- What it does: forms the seat for a needle that throttles oil inside the hollow piston rod of a motorcycle damper.
- Datum: the rod's end face at the piston. The rod is tapped M7 x 0.5 for 9.5 mm there, and a 6 mm bore continues below.
- The seat must lie 15 mm below the datum, on the rod's axis.
- Needle: 4.8 mm thick, with a cone of 20° half angle down to a 1.5 mm tip. It backs off by up to 1.37 mm and must be able to close the seat.
- Oil at up to 85 bar comes from the needle's side and leaves at the rod's open end.
- Room above the datum: 17 mm high, 10 mm across.
- Fitted and removed with a screwdriver.
- 20,000 a year.

This is a small turned part with a fine thread, so I make it from free-cutting brass C360 on a lathe.

The bore is 3 mm. The needle's 4.8 mm body can close it and its 1.5 mm tip can enter. Fully open, the needle leaves about 3.9 mm² at the seat, while the bore has 7.1 mm². The needle therefore does the metering.

An 8 mm head, 3 mm high, stops on the rod's end face and fixes the seat's depth at 15 mm. Below the thread a 5.95 mm pilot, 6.5 mm long, centres the seat in the 6 mm bore. A 1.5 mm relief under the head lets the thread run out, so the head seats flat.

The pilot doesn't seal, so oil can act on the jet out to the thread's 7 mm diameter. It pushes the jet outward with at most 8.5 × 38.5 mm² = 330 N, which 7 mm of thread carries easily. The screwdriver slot is 1 mm wide and 1.5 mm deep.

The part in OpenSCAD (millimetres):

```openscad
// Rebound jet.

$fn = 96;

JET_SEAT_D = 6;
JET_BORE = 3;
JET_L = 15;
JET_HEAD_D = 8;
JET_HEAD_L = 3;
JET_THREAD_D = 7;
JET_THREAD_L = 8.5;
JET_EDGE = 0.2;
JET_RELIEF_D = 6.3;
JET_RELIEF_L = 1.5;
DRIVER_SLOT = 1;
DRIVER_DEPTH = 1.5;

module body() {
    bore_r = JET_BORE / 2;
    seat_r = (JET_SEAT_D - 0.05) / 2;
    thread_r = JET_THREAD_D / 2;
    relief_r = JET_RELIEF_D / 2;
    head_r = JET_HEAD_D / 2;

    rotate_extrude()
        polygon([
            // seat
            [bore_r, -JET_L],
            [seat_r - JET_EDGE, -JET_L],
            [seat_r, -JET_L + JET_EDGE],
            [seat_r, -JET_THREAD_L],
            // thread
            [thread_r - JET_EDGE, -JET_THREAD_L],
            [thread_r, -JET_THREAD_L + JET_EDGE],
            [thread_r, -JET_RELIEF_L],
            // relief
            [relief_r, -JET_RELIEF_L],
            [relief_r, 0],
            // head
            [head_r - JET_EDGE, 0],
            [head_r, JET_EDGE],
            [head_r, JET_HEAD_L - JET_EDGE],
            [head_r - JET_EDGE, JET_HEAD_L],
            [bore_r, JET_HEAD_L]
        ]);
}

module driver_slot() {
    translate([0, 0, JET_HEAD_L])
        cube([2 * JET_HEAD_D, DRIVER_SLOT, 2 * DRIVER_DEPTH], center = true);
}

module jet() {
    difference() {
        body();
        driver_slot();
    }
}

jet();
```
